Four identical stands per instrument, 4,800 a year, each hold one thin optic upright in a light beam. Two carry slit foils; one carries a beam splitter and one a mirror, both set at 45° to the beam.

Datum: the optic's mounting face is x=0, the stand's middle is y=0, and z counts from the optical bench. The beam's centre is at y=0 too, except at the splitter.

- Beam: centre at z=55, at most 8 mm across where it passes through a stand.
- Bench: M3 threads at x=-13, y=±8.
- Slit foil: 28 wide, 35 high, centred on the beam, with M3 screws at y=-9.5, z=42.5 and y=9.5, z=67.5, or mirrored.
- Splitter and mirror: 25 mm rounds, 2 thick, centred on y=0, z=55. The beam meets the mirror's front face at y=0. The splitter's stand is set 2 mm aside, so the beam meets the splitter's front face at y=2; what passes through the fused silica runs on toward -x and -y.
- Behind a slit, a 24 mm light tube ends at x=-4.5.

The splitter and mirror must tilt up and down by about half a degree during alignment, then stay put. Stray reflections matter. There is no load beyond handling.

An extruded angle already has the upright face and foot square to each other, so each stand is a 28 mm length sawn off, drilled and tapped. Black anodising keeps reflections down.

The section is 75 mm high, which covers the foil's top edge at 72.5. Its 4 mm wall stops 0.5 mm short of the light tube.

The beam hole is 18 mm. At 45° the wall's thickness narrows it to 18 x 0.707 - 4 x 0.707 = 9.9 mm, still wider than the 8 mm beam. This opening is off the hole's centre, and a beam centred on the splitter would be clipped; hence the 2 mm offset. The beam then enters the hole at y=0.9, after the glass has bent it, and leaves at y=-3.1. Its edge is there 3.1 + 4 / 0.707 = 8.8 mm from the middle, just inside the hole's 9 mm while the stand is upright. Tilted back by half a degree, the stand carries the hole 55 x 0.0087 = 0.5 mm toward -x. The beam's edge then leaves at 8.8 + 0.5 = 9.3 mm and is clipped, so the 18 mm hole as drawn is too small and must become 20 mm. A 25 mm round keeps a 3.5 mm rim to be bonded by, and still 2.5 mm round the larger hole.

The foot is 20 mm long, with two clearance holes for the bench screws. Two tapped M3 holes, at x=-7 and -17, lie either side of that screw line. Set screws in them tilt the stand against its clamping screws: an eighth of a turn over 10 mm is about 0.4°. All four stands have these holes, so there is one part to stock.

CAD program (build123d, mm):

```python
"""Optic stand."""

from build123d import *

BEAM = 55
STAND = (20, 75, 4)
STAND_W = 28
STAND_JACKS = [(-7, 0), (-17, 0)]
FOOT_SCREWS = [(-13, -8), (-13, 8)]
SLIT_SCREWS = [(-9.5, -12.5), (9.5, 12.5)]
X = Vector(1, 0, 0)
Z = Vector(0, 0, 1)
CUT = Mode.SUBTRACT
UP, DOWN = (Align.CENTER, Align.CENTER, Align.MIN), (Align.CENTER, Align.CENTER, Align.MAX)
FLIP = Rot(180, 0, 0)


def facing(way, x=0, y=0, z=0):
    """A place whose z points the given level way, and whose y points up."""
    return Plane((x, y, z), Z.cross(way), way).location


def spots(points, z=0, on=(Location(),), flip=False):
    """Places at points, at height z, in each of the frames."""
    return [frame * Pos(*tuple(p)[:2], z) * (FLIP if flip else Pos()) for frame in on for p in points]


def block(x, y, z, mode=Mode.ADD):
    with Locations((min(x), min(y), min(z))):
        Box(*(abs(b - a) for a, b in (x, y, z)), align=Align.MIN, mode=mode)


def disc(d, z0, z1, points=((0, 0),), mode=Mode.ADD):
    with Locations(*spots(points, z0)):
        Cylinder(d / 2, z1 - z0, align=UP, mode=mode)


def drill(d, depth, *places):
    with Locations(*places):
        Cylinder(d / 2, depth, align=DOWN, mode=CUT)


def about(middle, width):
    return middle - width / 2, middle + width / 2


ON_BEAM = facing(X, z=BEAM)


def angle(section, width, screws=FOOT_SCREWS):
    """A length of angle whose upright faces +x at x = 0."""
    foot, high, wall = section
    with BuildPart() as part:
        block((-foot, 0), about(0, width), (0, wall))
        block((-wall, 0), about(0, width), (0, high))
        disc(3.4, 0, wall, screws, CUT)
    return part.part


with BuildPart() as stand:
    add(angle(STAND, STAND_W))
    drill(18, STAND[2], ON_BEAM)
    drill(3, STAND[2], *spots(SLIT_SCREWS, on=[ON_BEAM]), *spots(STAND_JACKS, STAND[2]))

result = stand.part
```
